An idler shaft in a robot's forearm runs between two bearings. The bridge holds the upper one, on two posts. Datum: shaft axis, posts' shoulders at z = 0, x along the arm.
- Posts at x = ±58: 12 mm across, with an 8 mm spigot 3 mm high and an M5 thread in the end.
- Bearing 6900: 22 mm outside, 6 mm high, standing at z = 0 to 6. Only its outer ring may be touched; the inner one is 13.8 mm across.
- The shaft's height varies slightly, so the bearing must not be clamped endwise.
- Belt pull: up to 350 N along x.
- A belt runs past on both sides, 18 mm from the centreline at the nearest. The roof is 16 mm above the posts' shoulders.
- It must come off for belt changes. 500 a year.

The two belt spans leave a lane 36 mm wide, so the bridge is a narrow bar: 30 mm across at the bearing, 16 mm at the posts, joined by R15 curves. It is 8 mm thick, half of the height under the roof.

The bearing's seat is 22 mm wide and 6.3 mm deep for a 6 mm bearing. The 0.3 mm lets it float. An 18 mm hole behind leaves a shoulder that can touch only the outer ring.

Each post's spigot enters an 8 mm seat, 3.3 mm deep, so the post's shoulder bears and not its tip. The spigots take the 350 N, while M5 flat-head screws, sunk from the other side, only clamp. Undoing two screws frees the bridge.

I mill it from 6061-T6 flat bar. All three seats open on one face, so one set-up cuts them and their distances hold. That keeps the shaft upright.

The model, in build123d:

```python
"""Idler bridge, drawn upside down: the face that rests on the posts' shoulders is at z = 8, and the seats open upward."""

from collections import namedtuple
from build123d import *

def both_sides(points):
    """Places on the +x side, and their twins on the -x side."""
    return [(s * x, y) for x, y in points for s in (1, -1)]


CLEAR = {3: 3.4, 4: 4.5, 5: 5.5, 6: 6.6, 8: 9.0, 10: 11.0}
SUNK_HEAD = 2.24
SUNK = "ISO10642"
Bolts = namedtuple("Bolts", "kind m length points sink thread", defaults=(0, 0))  # sink: depth of the counterbore; thread: depth of the tapped hole
LEAD_IN = 0.5
EDGE_BREAK = 0.3  # what broken() cuts if no size is given; no edge here uses it
BEARING_D = 22
BEARING_T = 6
BEARING_RELIEF = 18
END_FLOAT = 0.3
DECK_T = 8
POST_SPIGOT_D = 8
POST_SPIGOT_H = 3
POSTS = both_sides([(58, 0)])
POST_BOLTS = Bolts(SUNK, 5, 16, POSTS, 0, 13)  # flush with the bridge, which stands between the lift belt's two spans
BRIDGE_D = 30
BRIDGE_END_D = 16
FACING = {"+Z": Rot(0, 0, 0), "-Z": Rot(180, 0, 0), "+X": Rot(0, 90, 0), "-X": Rot(0, -90, 0), "+Y": Rot(-90, 0, 0), "-Y": Rot(90, 0, 0)}
DOWN = (Align.CENTER, Align.CENTER, Align.MAX)
MIDDLE = [(0, 0)]


def seats(points, level, facing="+Z"):
    """Places on a face at that level, each with its z pointing out of the face."""
    lift = {"Z": lambda u, v: (u, v, level), "X": lambda u, v: (level, u, v), "Y": lambda u, v: (u, level, v)}[facing[1]]
    return [Pos(*lift(u, v)) * FACING[facing] for u, v in points]


def drilled(places, d, depth):
    with Locations(*places):
        Cylinder(d / 2, depth, align=DOWN, mode=Mode.SUBTRACT)


def broken(places, d, size=EDGE_BREAK):
    """Chamfers the mouths of round holes."""
    with Locations(*places):
        Cone(d / 2, d / 2 + size, size, align=DOWN, mode=Mode.SUBTRACT)


def bored(places, d, depth):
    """A fitting hole with its lead-in."""
    drilled(places, d, depth)
    broken(places, d, LEAD_IN)


def countersunk(places, m, depth):
    drilled(places, CLEAR[m], depth)
    with Locations(*places):
        Cone(CLEAR[m] / 2, SUNK_HEAD * m / 2, (SUNK_HEAD * m - CLEAR[m]) / 2, align=DOWN, mode=Mode.SUBTRACT)


def bridge_outline():
    with BuildSketch() as shape:
        Circle(BRIDGE_D / 2)
        SlotCenterToCenter(2 * POSTS[0][0], BRIDGE_END_D)
        fillet(shape.vertices().filter_by(lambda v: abs(v.X) < BRIDGE_D / 2), BRIDGE_D / 2)
    return shape.sketch


POST_SEAT_DEPTH = POST_SPIGOT_H + 0.3


def bearing_deck(shape, seat_depth):
    """A plate with the seats of one idler bearing and both posts in its upper face."""
    extrude(shape, DECK_T)
    bored(seats(MIDDLE, DECK_T), BEARING_D, seat_depth)
    drilled(seats(MIDDLE, DECK_T), BEARING_RELIEF, DECK_T)
    bored(seats(POSTS, DECK_T), POST_SPIGOT_D, POST_SEAT_DEPTH)
    countersunk(seats(POSTS, 0, "-Z"), POST_BOLTS.m, DECK_T)


with BuildPart() as bridge:
    bearing_deck(bridge_outline(), BEARING_T + END_FLOAT)

result = bridge.part
```
